Please draw the small shaft that brings the drive for a robot's tool axis into the wrist. It carries a toothed-belt pulley outside and a mitre gear inside. Positions are along the shaft from the point where the two mitre gears' axes cross.

- Mitre gear: from 6.8 to 16.5, D-bore 6 with the flat 2.5 from the axis, but round in its last 1.3 mm, from 15.2. Its teeth mesh at 7.6, on a mean radius of 7.6 mm. A shim of 0.1 to 0.3 mm behind the gear sets the mesh.
- Two 688 bearings (8 × 16 × 5): from 20 to 25 and from 37.6 to 42.6. The first needs a stop on its inner side.
- Pulley: from 42.6 to 51.2, D-bore 8 with the flat 3.5 from the axis, but round in its first 1.3 mm, to 43.9; belt in the middle, at 47.2.

Both bearing rings are pressed. Torque reaches 0.5 N m, belt pull 100 N, speed 5,500 rpm. 400 a year.

Bearings and bought wheels fix the diameters: 6 mm at the mitre gear, 8 mm from the first bearing outward. Between them a Ø10 collar, from 16.7 to 20, stops the bearing on one side and the gear's shim on the other.

The bearing length is 0.008 mm over 8 mm for a light press. From 42.6 outward it is 0.02 mm under, so the pulley slides on, and the first bearing passes that end without force.

Flats 0.5 mm deep drive both wheels through their D-bores, so the set screws only hold them in place lengthwise.

The belt pulls 7.1 mm outside the second bearing's middle: 100 × 7.1 = 710 N mm, or 14 MPa in an 8 mm shaft. Torque gives about 15 MPa in the 6 mm end, taken as Ø5.5 for its flat. The mitre gear bends that end harder: 0.5 N m on a radius of 7.6 mm is a tooth force of 66 N, 9.1 mm from the collar, so 600 N mm, or 37 MPa in Ø5.5. With the torque that comes to 45 MPa, and C45 yields above 300. Plain C45 is enough. The shaft is turned from both ends, the bearing length is ground to m5 (8.006 to 8.012 mm), the flats are milled, and it is blackened.

The model, in build123d:

```python
"""Cross shaft."""

import math
from collections import namedtuple
from build123d import *

STOCK = 2.5
LEAD = 0.5
SLIP = 0.02
JOURNAL = 0.008  # the shaft is so much larger than its ball bearings' bore (m5)
SHIM = 0.2
BALL = {"684": (4, 9, 4), "626": (6, 19, 6), "688": (8, 16, 5), "608": (8, 22, 7), "6808": (40, 52, 7), "6810": (50, 65, 7)}
TRUNNION_END = 20
PULLEY_SEAT = 42.6
PULLEY_COLLAR = 0.6
PULLEY_FLANGE = 0.7
PULLEY_FACE = 6.6
MITRE_BACK = 16.5
FLAT = 0.5  # depth of the flat on a small shaft
THREAD = {2: (0.4, 2.4, 3.8, 1.5), 2.5: (0.45, 2.9, 4.5, 2), 3: (0.5, 3.4, 5.5, 2.5), 4: (0.7, 4.5, 7, 3), 5: (0.8, 5.5, 8.5, 4), 6: (1, 6.6, 10, 5),
          8: (1.25, 9, 13, 6), 12: (1.75, 13.5, 18, 10), 16: (1.5, 17, 24, 8)}  # M16 is fine, for plugs and sockets
DRILL_POINT = 140
X = Vector(1, 0, 0)
Y = Vector(0, 1, 0)


def polar(radius, angle):
    return radius * math.cos(math.radians(angle)), radius * math.sin(math.radians(angle))


def across(x, at=(0, 0)):
    """The plane of a side view at x, looking right: its own x and y are the part's y and z."""
    return Plane((x, *at), Y, X)


def outline(points, plane=Plane.XY):
    """A face from corners (u, v) or (u, v, radius)."""
    face = Face(Wire.make_polygon([(p[0], p[1], 0) for p in points]))
    for radius in sorted({p[2] for p in points if len(p) > 2 and p[2]}):
        spots = [Vector(p[0], p[1]) for p in points if len(p) > 2 and p[2] == radius]
        face = face.fillet_2d(radius, [v for v in face.vertices() if any((Vector(v) - spot).length < 1e-6 for spot in spots)])
    return plane * (face if face.normal_at().Z > 0 else -face)


def rounded(u0, u1, v0, v1, radius, plane=Plane.XY):
    return outline([(u0, v0, radius), (u1, v0, radius), (u1, v1, radius), (u0, v1, radius)], plane)


def disc(radius, plane=Plane.XY, at=(0, 0)):
    return plane * Face(Wire.make_circle(radius, Plane((*at, 0))))


def arc_slot(radius, start, end, wide, plane=Plane.XY):
    def spot(r, angle, past=0):
        return Vector(*polar(r, angle)) + Vector(*polar(past, angle + 90))

    inner, outer, middle = radius - wide / 2, radius + wide / 2, (start + end) / 2
    arcs = [(spot(outer, start), spot(outer, middle), spot(outer, end)), (spot(outer, end), spot(radius, end, wide / 2), spot(inner, end)),
            (spot(inner, end), spot(inner, middle), spot(inner, start)), (spot(inner, start), spot(radius, start, -wide / 2), spot(outer, start))]
    return plane * Face(Wire([Edge.make_three_point_arc(*arc) for arc in arcs]))


def prism(face, length):
    return Solid.extrude(face, face.normal_at() * length)


def spun(points, plane=Plane.XY):
    """The solid of a half section (radius, height) or (radius, height, round), about the plane's normal."""
    return plane * Solid.revolve(outline(points, Plane.XZ), 360, Axis.Z)


def rod(diameter, low, high, plane=Plane.XY, at=(0, 0)):
    return prism(disc(diameter / 2, plane.offset(low), at), high - low)


def chamfered(points):
    """A half section whose corners (radius, height, chamfer) are broken."""
    section = []
    for before, (r, z, *size), after in zip(points[-1:] + points, points, points[1:] + points[:1]):
        for other in (before, after) if size else ():
            step = size[0] / math.hypot(other[0] - r, other[1] - z)
            section.append((r + (other[0] - r) * step, z + (other[1] - z) * step))
        section += [] if size else [(r, z)]
    return section


def seam(both, *solids):
    """The edges of a joined body along which its parts meet."""
    shells = [solid.shell() for solid in solids]
    return [e for e in both.edges() if all(shell.distance_to(e @ t) < 1e-3 for t in (0.3, 0.7) for shell in shells)]


def blend(solid, other, radius):
    """The two solids joined, with a fillet where they meet."""
    both = solid.fuse(other).solid()
    return both.fillet(radius, seam(both, solid, other))


Facing = namedtuple("Facing", "name floor depth", defaults=(STOCK + 4.5,))  # open all round
Pocket = namedtuple("Pocket", "name floor depth cutter", defaults=(12,))
Contour = namedtuple("Contour", "name floor depth cutter edge")  # a pocket whose middle is open already; the upper edge of its wall is rounded
Bore = namedtuple("Bore", "name plane d depth cored fit island at lead", defaults=(0, False, 0, (0, 0), LEAD))  # a fit is bored to size, with a lead-in
Slot = namedtuple("Slot", "name plane radius start end wide depth")
BackFace = namedtuple("BackFace", "name plane points hole d depth")  # a seat on the far side of a wall, cut through its hole
SideFace = namedtuple("SideFace", "name plane points d neck depth")  # a seat under an overhang, cut by a disc that comes in from the side to each point


def hole_section(holes):
    """The half section of a hole, with its mouth at height 0."""
    r, top, depth = holes.d / 2, holes.above + 0.2, holes.depth
    if holes.kind == "sink":
        return [(0, top), (r, top), (r, 0), (0, -r)]
    if holes.kind in ("through", "flat"):
        return [(0, top), (r, top), (r, -depth), (0, -depth)]
    if holes.kind == "ream":
        steps = [(r, -depth), (r - 0.1, -depth), (r - 0.1, -depth - 0.6)]
    elif holes.thread:
        core = r - THREAD[holes.d][0] / 2
        steps = [(r, -holes.thread), (core, -holes.thread), (core, -depth)]
    else:
        steps = [(r, -depth)]
    return [(0, top), (r, top), *steps, (0, steps[-1][1] - steps[-1][0] / math.tan(math.radians(DRILL_POINT / 2)))]


def swept_by(cut):
    """What a machined feature takes away."""
    if isinstance(cut, (Facing, Pocket)):
        return [prism(cut.floor, cut.depth)]
    if isinstance(cut, Contour):
        lid = Face(cut.floor.outer_wire().offset_2d(2 * cut.edge)).translate(cut.floor.normal_at() * cut.depth)
        return [blend(prism(cut.floor, cut.depth + 0.2), Solid.extrude(lid, cut.floor.normal_at()), cut.edge)]
    if isinstance(cut, Bore):
        r, lead = cut.d / 2, cut.lead * cut.fit
        mouth = [(r, -lead), (r + lead, 0), (r + lead, 0.2)] if lead else [(r, 0.2)]
        inner = cut.island / 2
        return [spun([(inner, 0.2), (inner, -cut.depth), (r, -cut.depth), *mouth], cut.plane.shift_origin(cut.plane.from_local_coords(cut.at)))]
    if isinstance(cut, Slot):
        return [prism(arc_slot(cut.radius, cut.start, cut.end, cut.wide, cut.plane.offset(-cut.depth)), cut.depth + 0.2)]
    if isinstance(cut, (BackFace, SideFace)):
        return [rod(cut.d, -cut.depth, 0, cut.plane, at) for at in cut.points]
    hole = spun(hole_section(cut))
    return [cut.plane.location * Pos(*at) * hole for at in cut.points]


def machine(*cuts):
    """Cuts the features out of the part that is being built."""
    for cut in cuts:
        add(swept_by(cut), mode=Mode.SUBTRACT, clean=False)


Turned = namedtuple("Turned", "section cuts", defaults=((),))
EDGE = 0.3  # the chamfer on small pieces
PULLEY_END = PULLEY_SEAT + PULLEY_COLLAR + 2 * PULLEY_FLANGE + PULLEY_FACE


def shaft_flat(diameter, low, high):
    """A flat on +x, for a D-shaped bore."""
    return Pocket("Flat", rounded(-8, 8, low, high, 0, across(diameter / 2 - FLAT)), FLAT + 0.2, 4)


MITRE_TIP = 8.5


def cross_shaft():
    end, journal, slip = (6 - SLIP) / 2, (BALL["688"][0] + JOURNAL) / 2, (BALL["688"][0] - SLIP) / 2
    return Turned(
        [(0, MITRE_TIP), (end, MITRE_TIP, EDGE), (end, MITRE_BACK + SHIM), (5, MITRE_BACK + SHIM), (5, TRUNNION_END), (journal, TRUNNION_END), (journal, PULLEY_SEAT - LEAD),
         (slip, PULLEY_SEAT), (slip, PULLEY_END, EDGE), (0, PULLEY_END)],
        [shaft_flat(6, MITRE_TIP - 1, MITRE_BACK - 1), shaft_flat(BALL["688"][0], PULLEY_SEAT + 1, PULLEY_END + 1)])


piece = cross_shaft()

with BuildPart() as part:
    with BuildSketch(Plane.XZ):
        add(outline(chamfered(piece.section)))
    revolve(axis=Axis.Z)
    machine(*piece.cuts)

result = part.part
```
